Needed: 300 a year, to tow the moving end of a cable chain along with a robot's carriage.

Datum: robot axis at table level, x along the track, y toward the chain.
- Carriage side: a vertical face at y = 110, from z = 90 to 120, with M6 threads at x = 12 and 48, z = 105.
- Chain side: the chain's end piece, 51 mm wide and 30 long, rests at z = 69, centred at y = 168. Two M5 screws at x = 15, y = 156 and 180, with nuts below.
- Load: 50 N up, down or along the track, from the chain and its cable.
- Other cables lie on the table up to z = 30.
- Workshop air with spatter.

One vertical face and one horizontal face below it call for a simple angle. I laser-cut it from 3 mm S235 sheet and bend it once; a milled angle would cost more for the same job.

It is 60 mm long, which takes in both M6 screws and the chain's end piece. The shelf runs out to y = 194, under the whole width of the chain, with its top at z = 69. At 50 N the lever from the bend to the chain's middle is 55 mm, so the stress is 50 x 55 / 92 = 30 MPa, and the chain's end moves by about 0.3 mm.

The upright leg ends 10 mm above the screws, still within the carriage's face. All holes are plain clearance holes, cut with the outline, and they take up the bend's tolerance. It is tumbled and powder coated black against rust.

CAD program (build123d, mm):

```python
"""Chain bracket."""

import math
from build123d import *

CLEAR = {2.5: 2.9, 3: 3.4, 4: 4.5, 5: 5.5, 6: 6.6, 8: 9}
PLATE_Y = 220
CHAIN_Y = 168
CHAIN_WIDTH = 52
CHAIN_START = 30
BRACKET, BRACKET_BEND, BRACKET_Z, BRACKET_LENGTH, BRACKET_SCREW_Z = 3.04, 3.2, 66, 60, 105
BRACKET_SCREWS, CHAIN_SCREWS = (12, 48), (-12, 12)


def outline(points, plane=Plane.XY):
    """A face through corners (u, v) or (u, v, radius)."""
    corners, edges, ends = [Vector(*p[:2]) for p in points], [], []
    for k, point in enumerate(points):
        here = corners[k]
        back, ahead = (corners[k - 1] - here).normalized(), (corners[(k + 1) % len(points)] - here).normalized()
        if len(point) == 2:
            ends.append((here, None, here))
            continue
        half = math.radians(back.get_angle(ahead)) / 2
        leg, middle = point[2] / math.tan(half), (back + ahead).normalized() * (point[2] / math.sin(half) - point[2])
        ends.append((here + back * leg, here + middle, here + ahead * leg))
    for k, (start, middle, end) in enumerate(ends):
        if (start - ends[k - 1][2]).length > 1e-6:
            edges.append(Edge.make_line(ends[k - 1][2], start))
        if middle is not None:
            edges.append(Edge.make_three_point_arc(start, middle, end))
    face = Face(Wire(edges))
    return plane * (face if face.normal_at().Z > 0 else -face)


def rod(r, z0, z1):
    return Solid.make_cylinder(r, z1 - z0, Plane((0, 0, z0)))


def at_each(tool, points, z=0, frame=Location(), up=False):
    """Copies of a hole at points of a plane; up: it is cut toward +z."""
    return [frame * Pos(x, y, z) * (Rot(180, 0, 0) if up else Location()) * tool for x, y in points]


SIDE = Location(Plane.XZ)  # z along -y, points given as (x, z)
BRACKET_TOP, BRACKET_OUT = BRACKET_SCREW_Z + 10, CHAIN_Y + CHAIN_WIDTH / 2

y, z, t = PLATE_Y / 2, BRACKET_Z, BRACKET
with BuildPart() as bracket:
    extrude(outline([(y, BRACKET_TOP), (y, z, BRACKET_BEND + t), (BRACKET_OUT, z), (BRACKET_OUT, z + t), (y + t, z + t, BRACKET_BEND), (y + t, BRACKET_TOP)], Plane.YZ), BRACKET_LENGTH)
    add(at_each(rod(CLEAR[6] / 2, -y - t, -y), [(x, BRACKET_SCREW_Z) for x in BRACKET_SCREWS], 0, SIDE), mode=Mode.SUBTRACT)
    add(at_each(rod(CLEAR[5] / 2, z, z + t), [(CHAIN_START - 15, CHAIN_Y + v) for v in CHAIN_SCREWS]), mode=Mode.SUBTRACT)

result = bracket.part
```
